- Bearing on which the steel eye of a robot's rod swings ±50°.
- Inside: an M5 screw. It clamps the sleeve between a flat aluminium block and a 10 mm steel shim, with a nut at 1.5 N m. The sleeve must not turn.
- Outside: the eye, reamed to 7 and 6.35 thick, with 0.02 clearance.
- Between eye and shim sits a wave washer, 7.2 x 11, which needs 0.6 of height to press with 40 N.
- That force must hold the eye square against a face of at least 6 mm radius on the block's side.
- Load: 50 N across the axis. Lithium grease, renewed at service.
- 120 a year.

The nut has to clamp the sleeve and leave the eye free. The sleeve's length does that: 0.8 mm of flange, 6.35 mm for the eye and 0.6 mm for the washer, 7.75 mm in all.

Phosphor bronze runs well on a greased steel eye and bears the clamping. At 1.5 N m the screw pulls with about 1,500 N, which gives some 100 MPa on the sleeve's chamfered end. The rod's 50 N gives only about 1 MPa in the eye.

It is turned from bar. The outside is 6.98 mm and the bore 5.1 mm, just over the screw. The flange is 12 mm across, the face against which the washer holds the eye square; it also keeps the steel eye off the aluminium block. The chamfer at the free end is only 0.15 mm, to keep the clamped area.

The model, in CadQuery:

```python
"""Pivot sleeve."""

import cadquery as cq

PIVOT_HOLE = 5.1
SLEEVE_D = 7
SLEEVE_FLANGE = (12, 0.8)
SLEEVE_EDGE = 0.15
PIVOT_PLAY = 0.02  # of the sleeve in its reamed eye
WAVE_HEIGHT = (0.6, 0.85)  # fitted and free
ROD_END_THICK = 6.35
EYE_TOP = SLEEVE_FLANGE[1] + ROD_END_THICK
SLEEVE_LENGTH = EYE_TOP + WAVE_HEIGHT[0]

flange = cq.Workplane("XY").circle(SLEEVE_FLANGE[0] / 2).extrude(SLEEVE_FLANGE[1])

sleeve = (
    cq.Workplane("XY")
    .circle((SLEEVE_D - PIVOT_PLAY) / 2)
    .extrude(SLEEVE_LENGTH)
    .faces(">Z")
    .edges()
    .chamfer(SLEEVE_EDGE)
    .union(flange)
    .faces(">Z")
    .workplane()
    .hole(PIVOT_HOLE)
)

result = sleeve
```
